The job here is to end a shaft's swing at two points 180° apart. Your part sits on the shaft, next to its pinion. Measure from the pinion's side face, outward positive.

The shaft's seat is ground to 9.03 mm and carries a 3 mm key that stands 1.2 mm above a 9 mm circle. At each end of the swing the key points level, to the side of the screw that stops it. A thrust washer runs against your outer face at +6.45 ±0.05. Two M5 screws with flat tips, 3.8 mm across, point down at +4.0, one 4.5 mm to each side of the shaft's axis. Their tips are 5.8 mm above the axis, and each is adjusted to shift its end by ±3°.

The shaft goes in through a 16 mm hole with your part already on it. Stall torque is 4.5 N·m; allow about 8 N·m for the blow of a moving load. The surroundings are greased and dry, 0 to 60 °C. Quantity: 5,000 a year.

One lug can serve both screws: its left side meets one and, half a turn later, its right side meets the other. The lug reaches 7.8 mm from the axis, so the part passes the 16 mm hole.

Flat sides would touch a screw tip on its edge as soon as the setting changed. I crown them to R10, highest 4.5 mm out, so the lever stays between 4.3 and 4.7 mm over the ±3°. At stall the force is at most 1,060 N, and the line contact sees 0.418 × √(1,060 × 210,000/(3.8 × 10)) = 1,000 MPa; the blow raises this to about 1,350 MPa. That calls for hardened steel, so I mill it from 42CrMo4 bar and harden it.

The bore is ground to 9 mm, 0.03 tight on the seat. I estimate 9 N·m of grip, with the key as backup. The hub's radius is 5.9 mm, exactly where the keyway ends, so the keyway has to lie under the lug.

The model, in FreeCAD:

```python
"""Stopper. Pressed on against the pinion; its outer face bears on the rear thrust washer."""

import math

import FreeCAD as App
import Part
from FreeCAD import Vector

BODY_SIDE = 40
RECESS_DEPTH = 2.5
STOP_X = 4.5
HALF = BODY_SIDE / 2
SEAT_Y = HALF - RECESS_DEPTH
SLEEVE_LENGTH = 4.4  # of the fixed sleeve behind the thrust washer, inward from SEAT_Y
THRUST_THICK = 1
END_PLAY = 0.3
SHOULDER_Y = SEAT_Y - SLEEVE_LENGTH - THRUST_THICK - END_PLAY / 2
PINION_WIDTH = 11
STOPPER_BORE = 9
KEY = 3
STOPPER_R, STOPPER_HUB_R, STOPPER_HALF = 7.8, 5.9, 5.8  # it passes through the cross bore
CROWN_R, CROWN_BLEND = 10, 3.5  # each crowned stop face meets its screw's flat tip along a line, within 0.25 of the screw's axis at any setting
STOPPER_LENGTH = SHOULDER_Y - PINION_WIDTH / 2
STOPPER_CHAMFER = 0.4
HUB_KEYWAY = STOPPER_BORE / 2 + 1.4


def half_section(*points):
    """A closed outline of (radius, z) points, to be revolved about Z."""
    corners = [Vector(x, 0, z) for x, z in points]
    return Part.Face(Part.makePolygon(corners + corners[:1]))


def stopper_outline():
    """A round hub with a lug on +X. The lug's two sides are crowned, and stand highest under the stopper screws' axes."""
    crown = Vector(STOP_X, STOPPER_HALF - CROWN_R, 0)

    def meet(from_axis, from_crown):
        """The point on the +Y side at these distances from the Z axis and from the crown's centre."""
        d = crown.Length
        along = (from_axis**2 + d**2 - from_crown**2) / (2 * d)
        across = math.sqrt(from_axis**2 - along**2)
        u = crown * (1 / d)
        return u * along + Vector(-u.y, u.x, 0) * across

    def flip(p):
        return Vector(p.x, -p.y, 0)

    blend = meet(STOPPER_HUB_R + CROWN_BLEND, CROWN_R + CROWN_BLEND)
    blend_low = blend - Vector(0, CROWN_BLEND, 0)
    hub_end = blend * (STOPPER_HUB_R / (STOPPER_HUB_R + CROWN_BLEND))
    crown_start = crown + (blend - crown) * (CROWN_R / (CROWN_R + CROWN_BLEND))
    crown_top = Vector(STOP_X, STOPPER_HALF, 0)
    corner = meet(STOPPER_R, CROWN_R)

    arcs = [
        (flip(hub_end), Vector(-STOPPER_HUB_R, 0, 0), hub_end),
        (hub_end, blend_low, crown_start),
        (crown_start, crown_top, corner),
        (corner, Vector(STOPPER_R, 0, 0), flip(corner)),
        (flip(corner), flip(crown_top), flip(crown_start)),
        (flip(crown_start), flip(blend_low), flip(hub_end)),
    ]
    return Part.Face(Part.Wire([Part.Arc(*points).toShape() for points in arcs]))


r = STOPPER_BORE / 2
stopper = stopper_outline().extrude(Vector(0, 0, STOPPER_LENGTH))
bore = half_section((0, 0), (r + STOPPER_CHAMFER, 0), (r, STOPPER_CHAMFER), (r, STOPPER_LENGTH), (0, STOPPER_LENGTH))
stopper = stopper.cut(bore.revolve(Vector(0, 0, 0), Vector(0, 0, 1), 360))
stopper = stopper.cut(Part.makeBox(HUB_KEYWAY, KEY, STOPPER_LENGTH, Vector(0, -KEY / 2, 0)))

result = stopper.removeSplitter()
Part.show(result)
```
